A lever in the ankle of a prosthetic foot needs an axle that a workshop can take out from one side.

Zero is the middle of the lever, and y runs along the axle. The lever turns on two polymer bushings of 4 mm bore and 6 mm length, at the ends of its 19 mm width. It sits in a slot from y -10.35 to 10.35 in an aluminium body. The wall on the minus side is tapped M5 x 0.8, and its outer face is at about y -17.8. The wall on the plus side has a blind 4 mm bore that ends at y 15.5.

The lever loads the axle with about 110 N once a stride and swings up to 46 degrees, dry. Sweat gets in, and nothing may stick out. 800 a year.

One piece does the work of axle and screw: an M5 head for the tapped wall and a plain journal that runs through to the blind bore. It is supported on both sides. Even with all 110 N in the middle of the 20.7 mm slot, the bending is 570 N mm, or about 91 MPa on a 4 mm pin. Plain 303 stainless takes that and stands the sweat.

The journal is 3.97 mm and ground, because dry polymer wears quickly on a turned finish. The head is 6.6 mm long and stops 0.25 mm short of the slot, so the thread never touches the lever. With 32.7 mm overall length the pin bottoms in the blind bore while its head lies below the outer face. The tip tapers over its last millimetre to find the bore.

A 2.5 mm hexagon socket, broached 2.5 mm deep, lets it be turned with nothing standing out.

CAD program (build123d, mm):

```python
"""Pivot pin."""

from functools import cache
from math import radians, tan
from build123d import *

pivot_d = 4
pivot_head_d = 5
pivot_head_len = 6.6
pivot_head_y = -17.2
pivot_tip_y = 15.5
pivot_key = 2.5
pivot_key_depth = 2.5
run_fit = 0.03


def rounded(*corners):
    """A polygon through (x, y), or (x, y, r) where the corner has a radius."""
    with BuildSketch() as sketch:
        with BuildLine():
            Polyline([c[:2] for c in corners], close=True)
        make_face()
        for x, y, r in (c for c in corners if len(c) == 3):
            fillet(sketch.vertices().sort_by_distance((x, y, 0))[0], r)
    return sketch.sketch


def drilled(d, depth, start=0):
    """Half section of a drilled hole from depth start on, with the 118 degree point."""
    return [(d / 2, -start), (d / 2, -depth), (0, -depth - d / 2 / tan(radians(59)))]


def turned(*corners):
    """The solid of a half section (r, z) about z."""
    with BuildPart() as solid:
        revolve(Plane.XZ * rounded(*corners), Axis.Z)
    return solid.part


def pivot_pin_section():
    """z = 0 is the face of the head; the pin points down."""
    r, pin, length = pivot_head_d / 2, (pivot_d - run_fit) / 2, pivot_tip_y - pivot_head_y
    return rounded((0, 0), (r - 0.5, 0), (r, -0.5), (r, r - pin - pivot_head_len), (pin, -pivot_head_len), (pin, 1 - length), (pin - 0.4, -length), (0, -length))


@cache
def make_pivot_pin():
    with BuildPart() as pin:
        revolve(Plane.XZ * pivot_pin_section(), Axis.Z)
        add(turned((0, 0), *drilled(pivot_key, pivot_key_depth + 0.5)), mode=Mode.SUBTRACT)
        with BuildSketch():
            RegularPolygon(pivot_key / 2, 6, major_radius=False)
        extrude(amount=-pivot_key_depth, mode=Mode.SUBTRACT)
    return pin.part


result = make_pivot_pin()
```
